Inside the steel hull of a small tracked robot, two of these span the width above the battery. They tie the side walls together and carry the tray with the electrics.

Datum: the middle of the face that the tray lies on.
- Hull walls: steel, inner faces at y = ±180.5 mm.
- Tray: flat underside, held by M5 screws at y = ±131 mm. Only the top can be reached with a tool.
- Battery: its top is 19 mm below the datum, and it must slide out freely.
- Load: tray, electrics and leads weigh 3 kg, shared by two members, in jolts of 3 g. The walls must not spread or close.
- Outdoor robot; damp is possible inside.
- 240 a year.

The tray needs a flat seat, and there are only 19 mm above the battery. A plain strip of 2.5 mm steel would fit, but each screw brings 3 × 9.81 × 3 / 4 = 22 N in a jolt, and a strip 36 mm wide, taken as resting on its ends, would sag nearly 2 mm. Folding it into a channel 36 mm wide and 17 mm high raises its second moment of area from 47 to about 4,050 mm⁴. The legs point down, so the top stays flat, and they end 2 mm above the battery.

It is laser-cut and folded from mild steel S235, which welds straight to the steel walls. The length of 361 mm fills the gap between them. Two 6.4 mm holes at ±131 mm take pressed-in M5 nuts, since nobody can hold a loose nut underneath. Powder coat after welding keeps off rust.

The part in OpenSCAD (millimetres):

```openscad
// Crossmember. A channel that ties the sides together and carries the tray.

$fn = 96;

CLINCH_HOLE = 6.4;
SHEET = 2.5;
HULL_HALF = 183;
INSIDE = HULL_HALF - SHEET;
CROSSMEMBER = [36, 17];
TRAY_SCREWS_Y = [-131, 131];

half = CROSSMEMBER[0] / 2;
deep = CROSSMEMBER[1];
eps = 0.1;

// A block that hangs down from y = 0, with its two upper corners rounded.
module rounded_top(half, deep, radius) {
    hull() {
        for (side = [-1, 1])
            translate([side * (half - radius), -radius])
                circle(radius);
        translate([-half, -deep])
            square([2 * half, deep - radius]);
    }
}

// The section of the folded sheet; bent at a radius of one thickness.
module strip() {
    difference() {
        rounded_top(half, deep, 2 * SHEET);
        translate([0, -SHEET])
            rounded_top(half - SHEET, deep, SHEET);
    }
}

module holes(ys, diameter) {
    for (y = ys)
        translate([0, y, -SHEET - eps])
            cylinder(d = diameter, h = SHEET + 2 * eps);
}

difference() {
    rotate([90, 0, 0])
        linear_extrude(height = 2 * INSIDE, center = true)
            strip();
    holes(TRAY_SCREWS_Y, CLINCH_HOLE);
}
```
